We need a brace for the corner where a mower's track beam meets the side plate. The beam's shelf is 3 mm sheet, level, and welded at a right angle to the upright plate; the seam runs along the corner.

From that corner, a vertical cheek under the shelf stands 53 to 56 mm out. Wheel openings in the shelf begin 73 mm out. The drive's gearbox hangs 73 mm above the shelf.

With the machine across a steep bank, the track twists the beam with 156 N m, which two braces share. The place is packed with wet grass and is washed often. Yearly need: 2,400.

A flat triangle does this job, laser-cut from 6.35 mm S235 and welded along both legs.

The leg on the shelf is 60 mm long, so its toe lies just past the cheek. The load then enters over an upright wall and not in the middle of 3 mm sheet. The other leg goes 58 mm up the plate, 15 mm below the gearbox.

Each gusset takes 78 N m. Its narrowest section, from heel to long edge, is 40 mm: 6.35 × 40² / 6 = 1,700 mm³, so 46 MPa.

The heel is cut off by 8 mm to clear the seam in the corner. The toes end in 6 mm flats, since a sharp point would burn away in welding.

The part in FreeCAD (millimetres):

```python
"""Gusset. Its heel is cut off to clear the seam, and its toe stands over the beam's cheek."""

import FreeCAD as App
import Part
from FreeCAD import Vector

BAR = 6.35
GUSSET = (60, 58)

w, h = GUSSET
points = [(8, 0), (w, 0), (w, 6), (6, h), (0, h), (0, 8)]
outline = Part.makePolygon([Vector(x, y, -BAR / 2) for x, y in points + points[:1]])
gusset = Part.Face(outline).extrude(Vector(0, 0, BAR))

result = gusset
Part.show(result)
```
